Inside a camera head, a controller board has to stand in front of two motors, yet come away quickly for belt service. Datum: x from the pan axis, height z from the base's lowest face, depth forward of the housing's seam.

- Board: 74 x 112 mm, centred at x 39, z 180, M3 holes on 66 x 104; its back at depth 30.
- Both motors reach depth 20.
- Motor brackets fill x 39 to 80 up to z 116, and x -56 to -24 from z 166 to 207, to depth 28.5.
- Floor, z 84: M4 threads at x 31, depths 37.5 and 46.
- Side plate, x -56: M4 threads at z 215.5, same depths.
- Three thin leads to the rear panel need a tie point at x 39, z 256, depth 7, which they can't slip off.
- Nothing deeper than 60.
- The head is knocked about in transport.
- Make 200 a year.

One folded sheet does it all: 3 mm 5052-H32, laser-cut and bent, an alloy that takes the 4 mm inside radius without cracking.

The flat web lies at depth 22 to 25, 2 mm clear of the motors. Pressed-in standoffs, 8 mm long overall, would reach from its front face past the board, so they start inside the web's 4.2 mm holes at depth 22 and end at 30. The web starts at z 120, above the motor bracket. Only a 14 mm leg, from x 24 to 38, goes down beside the bracket to the floor.

That leg and a 15 mm strap to the side plate end in tabs of one length, folded forward, with two 4.5 mm holes each. All four screws lie in front of the web, and releasing them, with the leads off, frees carrier and board together.

A third tab, 10 mm wide, folds back at z 256. Its end is a T, 16 mm across, which keeps the tied leads on. The web has a window of 46 x 80 mm behind the board.

The model, in FreeCAD:

```python
"""Board carrier. Its x is the brief's x, its y the height z, and its z the depth less 22. So UP points forward in the head, and FORWARD down."""

import math
import FreeCAD as App
import Part
from FreeCAD import Vector

UP = Vector(0, 0, 1)
RIGHT = Vector(1, 0, 0)


def grid(x, y, dx, dy):
    return [(x + i * dx / 2, y + j * dy / 2) for i in (-1, 1) for j in (-1, 1)]


PLATE_T = 10  # floor and side plate
FLOOR_Z = 74  # underside of the housing
SIDE_X = -66  # outer face of the side plate
INNER_X, FLOOR_TOP = SIDE_X + PLATE_T, FLOOR_Z + PLATE_T
CONTROLLER_AT = (39, 180)
CONTROLLER_BOLTS = grid(0, 0, 66, 104)
SHEET_T = 3
BEND_R = 4
CARRIER_Y = 22
STANDOFF_D = 4.2
WEB_X, WEB_Z, WEB_WINDOW = (-2, 80), (120, 240), (46, 80)
LEG_X, STRAP_Z, TAB_L, TAB_BOLTS, TAB_HOLE = (24, 38), (208, 223), 29, (37.5, 46), 4.5
SHELF_Z, SHELF_W, SHELF_L, SHELF_HEAD = 256, 10, 22, (16, 5)  # a T-shaped tab, to which the rear panel's leads are tied


def outline(corners):
    """A face through square corners (x, y) or (x, y, radius)."""
    points = [Vector(c[0], c[1], 0) for c in corners]
    ends, arcs = [], []
    for i, corner in enumerate(corners):
        p = points[i]
        if len(corner) == 2:
            ends.append((p, p))
            arcs.append(None)
            continue
        radius = corner[2]
        back = (points[i - 1] - p).normalize()
        ahead = (points[(i + 1) % len(points)] - p).normalize()
        start, end = p + back * radius, p + ahead * radius
        middle = p + (back + ahead) * (radius * (1 - math.sqrt(0.5)))
        ends.append((start, end))
        arcs.append(Part.Arc(start, middle, end).toShape())
    edges = []
    for i, arc in enumerate(arcs):
        if arc:
            edges.append(arc)
        edges.append(Part.LineSegment(ends[i][1], ends[(i + 1) % len(ends)][0]).toShape())
    return Part.Face(Part.Wire(edges))


def oblong(box, radius):
    """Rounds the four edges that run through the sheet."""
    return box.makeFillet(radius, [e for e in box.Edges if abs(e.Length - SHEET_T) < 1e-6])


def carrier_web():
    """The flat part of the carrier, as far as its three bends."""
    bend, (x0, x1), (z0, z1) = BEND_R + SHEET_T, WEB_X, WEB_Z
    left, right = CONTROLLER_AT[0] - SHELF_W / 2, CONTROLLER_AT[0] + SHELF_W / 2
    web = outline([(LEG_X[0], FLOOR_TOP + bend), (LEG_X[1], FLOOR_TOP + bend), (LEG_X[1], z0, 3), (x1, z0, 3), (x1, z1, 3),
                   (right, z1, 3), (right, SHELF_Z - bend), (left, SHELF_Z - bend), (left, z1, 3), (x0, z1, 3), (x0, STRAP_Z[1], 6),
                   (INNER_X + bend, STRAP_Z[1]), (INNER_X + bend, STRAP_Z[0]), (x0, STRAP_Z[0], 6), (x0, z0, 3), (LEG_X[0], z0, 3)])
    web = web.extrude(UP * SHEET_T)
    x, y = CONTROLLER_AT
    width, height = WEB_WINDOW
    web = web.cut(oblong(Part.makeBox(width, height, SHEET_T, Vector(x - width / 2, y - height / 2, 0)), 6))
    for dx, dy in CONTROLLER_BOLTS:
        web = web.cut(Part.makeCylinder(STANDOFF_D / 2, SHEET_T, Vector(x + dx, y + dy, 0)))
    return web


def folded(width, length):
    """A bend and its tab, which lies on x = 0 and rises along z."""
    bend, y = BEND_R + SHEET_T, width / 2
    outer, inner = bend - bend * math.sqrt(0.5), bend - BEND_R * math.sqrt(0.5)
    a, b = Vector(0, y, length), Vector(0, y, bend)
    c, d = Vector(bend, y, 0), Vector(bend, y, SHEET_T)
    e, f = Vector(SHEET_T, y, bend), Vector(SHEET_T, y, length)
    profile = Part.Wire([
        Part.LineSegment(a, b).toShape(),
        Part.Arc(b, Vector(outer, y, outer), c).toShape(),
        Part.LineSegment(c, d).toShape(),
        Part.Arc(d, Vector(inner, y, inner), e).toShape(),
        Part.LineSegment(e, f).toShape(),
        Part.LineSegment(f, a).toShape(),
    ])
    return Part.Face(profile).extrude(Vector(0, -width, 0))


def carrier_tab(width):
    tab = folded(width, TAB_L)
    for y in TAB_BOLTS:
        tab = tab.cut(Part.makeCylinder(TAB_HOLE / 2, SHEET_T, Vector(0, 0, y - CARRIER_Y), RIGHT))
    return tab


def shelf_head(start):
    """The cross bar that keeps the tie on the shelf."""
    width, height = SHELF_HEAD
    return oblong(Part.makeBox(SHEET_T, width, height, Vector(0, -width / 2, start)), 1.5)


def carrier_shelf():
    return folded(SHELF_W, SHELF_L).fuse(shelf_head(SHELF_L)).removeSplitter()


def placed(shape, position, rotation):
    return shape.transformed(App.Placement(position, rotation).toMatrix())


strap, foot, shelf = carrier_tab(STRAP_Z[1] - STRAP_Z[0]), carrier_tab(LEG_X[1] - LEG_X[0]), carrier_shelf()
carrier = carrier_web().multiFuse([
    strap.translated(Vector(INNER_X, sum(STRAP_Z) / 2, 0)),
    placed(foot, Vector(sum(LEG_X) / 2, FLOOR_TOP, 0), App.Rotation(UP, 90)),
    placed(shelf, Vector(CONTROLLER_AT[0], SHELF_Z, SHEET_T), App.Rotation(Vector(1, -1, 0), 180)),
])

result = carrier.removeSplitter()
Part.show(result)
```
